A fixed steel pin, 2 mm across, carries two gears in a servo. Its ends stand in plastic: one in the case's deck, one in the cover. At stall the more loaded end pushes sideways with up to 90 N, and bare plastic would creep. Design one insert that serves both ends.

The plastic is 1.4 mm deep at each place, of which a lead-in takes 0.3, and the cover's boss is 7 mm across. Keep mean pressure on the plastic under 20 MPa. The gears' end faces, 3.5 mm across at one end and 5.6 at the other, run against the insert and must stay 0.2 mm clear of the plastic. The pin is pushed in by hand at assembly and must not rattle.

There is grease and vibration. Two per servo, so 60,000 a year.

A plain brass ring does both jobs: it spreads the load and gives the gears a metal face to run on. C360 is turned from rod, with seat, thrust face and bore cut in one holding, so the face is square to the pin.

The outside is 5 mm. Past the lead-in and its own chamfer it bears on 1 mm of plastic, so 90 N gives 90 / (5 × 1) = 18 MPa. The bare pin would give 32 even over the full 1.4 mm. The ring also leaves 1 mm of plastic around it in the 7 mm boss.

The length is 1.6 mm, so the face stands 0.2 mm proud. There is no flange: the ring seats on the bottom of its pocket, and the same part works either way up.

The bore is 2.005 mm, a push fit without rattle. Its mouth is countersunk on the thrust face, where the pin goes in. Small chamfers on the outside help the ring start into its seat.

The part in OpenSCAD (millimetres):

```openscad
// Pin bush. The face that the gears run against is on top.

$fn = 96;

centre_pin_d = 2;
edge = 0.1;
push = 0.005;

// spreads the centre pin's load into deck and cover
bush_d = 5;
bush_l = 1.6;
bush_bore = centre_pin_d + push;

module bush() {
    r = bush_d / 2;
    bore_r = bush_bore / 2;
    sink = 2 * edge;

    rotate_extrude()
        polygon([
            [bore_r, 0],
            [r - edge, 0],
            [r, edge],
            [r, bush_l - edge],
            [r - edge, bush_l],
            [bore_r + sink, bush_l],
            [bore_r, bush_l - sink]
        ]);
}

bush();
```
